Under a mower's 5 mm aluminium deck plate, a toothed hub with three knives spins at 3,140 rpm on two ball bearings of 12 mm bore, each 10 mm wide; this fixed pin holds them. Measured down from the plate's underside, a loose collar fills the first 5.5 mm and the bearings' inner rings follow to 25.5 mm. An M6 screw with a 17 mm washer must clamp collar and rings upward against the plate. The plate has an 18 mm reamed hole, and above it only 6 mm is free to the mower's floor. The belt pulls sideways with about 75 N at 9.5 mm, and a lost knife adds 50 N at 28 mm. Wet grass surrounds it. Ten pins a year.

The low space above the plate leaves no room for an M12 nut, which is 10.8 mm high, so the pin hangs by a head: 22 mm across and 3 mm high, which keeps 3 mm free. Below it an 18.05 mm seat presses into the reamed hole and keeps the pin square and still.

The seat ends 0.3 mm above the plate's underside, so the collar bears on the plate and not on the pin. The lower end likewise stops 0.3 mm short of the bearing, so the washer clamps the rings. An M6 thread, 12 mm deep, takes the screw.

The bearing seat is 11.98 mm, a slip fit, since the inner rings stand still. Bending at the plate is 75 × 9.5 + 50 × 28 = 2.1 N m, or about 13 MPa. Strength is no issue; I choose stainless 303 because the fitted surfaces can't be coated. Both seats and the thread are turned in one chucking.

The model, in build123d:

```python
"""Spindle."""

from math import radians, tan
from build123d import *

PITCH = {3: 0.5, 4: 0.7, 5: 0.8, 6: 1.0, 8: 1.25, 10: 1.5, 12: 1.75}
LEAD_IN = 0.5
DECK_T = 5
BEARING_PLAY = 0.02
BEARING_BORE = 12
BEARING_W = 10
SPINDLE_HEAD_D, SPINDLE_HEAD_T, SPINDLE_SEAT_D, SPINDLE_PRESS = 22, 3, 18, 0.05
SPINDLE_DROP, SPINDLE_SHORT, SPINDLE_THREAD = 5.5, 0.3, 12


def outline(points, radii=(), plane=Plane.XY):
    """A polygon, with a radius at each corner that is given one."""
    with BuildSketch(plane) as sketch:
        with BuildLine():
            Polyline(*points, close=True)
        make_face()
        for point, r in zip(points, radii):
            if r:
                fillet(sketch.vertices().sort_by_distance(Vector(*point))[0], r)
    return sketch.sketch


def turned(*profile):
    """A half section (radius, z), to be revolved about z."""
    return outline(profile, plane=Plane.XZ)


def tapped_hole(d, depth):
    """A blind thread from z = 0 downward, with the rest of its core hole and the drill's point."""
    core, drilled = (d - PITCH[d]) / 2, depth + 2 * PITCH[d]
    with BuildPart() as hole:
        revolve(turned((0, 0), (d / 2, 0), (d / 2, -depth), (core, -depth), (core, -drilled), (0, -drilled - core * tan(radians(31)))), Axis.Z)
    return hole.part


FLIP = Rot(180, 0, 0)


def spindle_profile():
    """Origin: in the deck plate's underside."""
    r, seat, head, c = (BEARING_BORE - BEARING_PLAY) / 2, (SPINDLE_SEAT_D + SPINDLE_PRESS) / 2, SPINDLE_HEAD_D / 2, LEAD_IN
    end, top = SPINDLE_SHORT - SPINDLE_DROP - 2 * BEARING_W, DECK_T + SPINDLE_HEAD_T
    return [(r - c, end), (r, end + c), (r, SPINDLE_SHORT), (seat - c, SPINDLE_SHORT), (seat, SPINDLE_SHORT + c), (seat, DECK_T), (head, DECK_T), (head, top - c), (head - c, top)]


profile = spindle_profile()
with BuildPart() as spindle:
    revolve(turned((0, profile[0][1]), *profile, (0, profile[-1][1])), Axis.Z)
    with Locations(Pos(0, 0, profile[0][1]) * FLIP):
        add(tapped_hole(6, SPINDLE_THREAD), mode=Mode.SUBTRACT)

result = spindle.part
```
